This shaft turns an actuator's push into an even lift on both sides of a bed section. A lift arm sits on each end, with 668 mm between the arms' inner faces; a crank sits 130 mm to one side of the middle, and the actuator pushes it with up to 6,000 N, along a line up to 160 mm from the shaft's axis. If someone sits to one side, a single arm may take all the torque. The arms swing about a pivot 50 mm behind and 10 mm above the shaft's axis, and a fixed ear of 15 mm radius surrounds that pivot. The assembly is welded and oven coated. Two per bed, so 8,000 a year.

Twist and bending both peak at the crank. The torque is 6,000 N x 160 mm = 960 N m; the push also bends the shaft by 6,000 N x 204 x 464 / 668 mm = 850 N m.

A square box tube suits both, and gives the crank flat faces to grip. In 40 x 40 x 3 mm the shear is 118 MPa and the bending stress 179, together about 270 MPa. That rules out S235 and leaves a margin in S355. The tube's near face stays 15 mm from the fixed ear.

It is sawn to 668 mm, so that the arms are welded flat against its ends. They close it, so a 3 mm hole through both side walls at mid-length lets the air out in welding and in the oven. The hole is more than 100 mm from the crank.

The model, in OpenSCAD:

```openscad
// Torque tube.

$fn = 96;

PILOT = 3;
TORQUE = [40, 40, 3, 5];
BUSH_WALL = 1;
PIVOT_PLAY = 1; // each side, for the weldments' scatter
PIVOT_GAP = BUSH_WALL + PIVOT_PLAY; // between two plates that turn on each other
CHEEK_X = 332; // outer face
ARM_X = CHEEK_X + PIVOT_GAP; // inner face
length = 2 * ARM_X;

w = TORQUE[0];
h = TORQUE[1];
wall = TORQUE[2];
r = TORQUE[3];

module rounded_rect(size, radius) {
    offset(r = radius)
        square([size[0] - 2 * radius, size[1] - 2 * radius], center = true);
}

module pilot() {
    rotate([0, 90, 0])
        cylinder(d = PILOT, h = 2 * w, center = true);
}

difference() {
    rotate([90, 0, 0])
        linear_extrude(height = length, center = true)
            difference() {
                rounded_rect([w, h], r);
                rounded_rect([w - 2 * wall, h - 2 * wall], r - wall);
            }
    pilot();
}
```
